Between the floor of a drawn aluminium battery can and the film bag that holds its electrode rolls, we need a piece that keeps the bag off the can's rounded floor edge and lets electrolyte in from below.

From the centre of the can's floor:
- The can is 172.3 x 69.9 mm inside, with a 2.2 mm radius all round the floor. The flat part is therefore 167.9 x 65.5 mm.
- The bag is PP film, 170.6 x 65.3 mm outside. It has ten holes of 4 mm in its floor, at x 0, ±30 and ±60 and y ±16.2. This piece will be fixed to it.
- Electrolyte runs down the can's broad walls.

It carries the rolls, less than 4 kg, and may take up to 1.5 mm of height. 1,000,000 a year; it stays wet with carbonate electrolyte throughout.

The bag is longer than the flat of the floor, so without a spacer its ends would ride up on the radius. At 1 mm above the floor the radius has narrowed the can by only 0.36 mm a side, and the bag has 0.85 mm. A 1 mm sheet is therefore enough.

The sheet is 167 x 65 mm, so it lies on the flat part. PP withstands the electrolyte and can be heat-welded to the bag.

Ten slots, 4 mm wide, run in from the long edges and end under the bag's holes. They lead liquid from the broad walls straight to each hole, which a plain sheet would cover. A web 28.5 mm wide stays whole along the middle, with 26 mm between slots, so the sheet can be handled and carries the rolls evenly. Slots and outline are die-cut in one stroke.

CAD program (build123d, mm):

```python
"""Bottom spacer. Its slots lead electrolyte from the can's walls to the holes of the bag."""

from build123d import *

CORNER_R = 3
TURNS = 42
CORE_R = 0.3
FOIL, CATHODE_COAT, ANODE_COAT, SEPARATOR_T = 0.015, 0.085, 0.065, 0.02  # 170 and 65 g/m2 a face, 95% active
CATHODE_T, ANODE_T = FOIL + 2 * CATHODE_COAT, FOIL + 2 * ANODE_COAT
LAYER_SET = CATHODE_T + ANODE_T + 2 * SEPARATOR_T
CORE_T, SLEEVE_T = 8 * SEPARATOR_T, 3 * SEPARATOR_T
ANODE_R = CORE_R + CORE_T
CATHODE_R = ANODE_R + ANODE_T + SEPARATOR_T
ROLL_T = 2 * (CATHODE_R + TURNS * LAYER_SET + FOIL + SLEEVE_T)
SPACER_L, SPACER_W, SPACER_T, WET_HOLE, WET_PITCH, WET_HOLES = 167, 65, 1, 4, 30, 5

with BuildPart() as spacer:
    with BuildSketch():
        RectangleRounded(SPACER_L, SPACER_W, CORNER_R)
        with GridLocations(WET_PITCH, SPACER_W, WET_HOLES, 2):
            SlotCenterToCenter(SPACER_W - ROLL_T, WET_HOLE, rotation=90, mode=Mode.SUBTRACT)
    extrude(amount=SPACER_T)

result = spacer.part
```
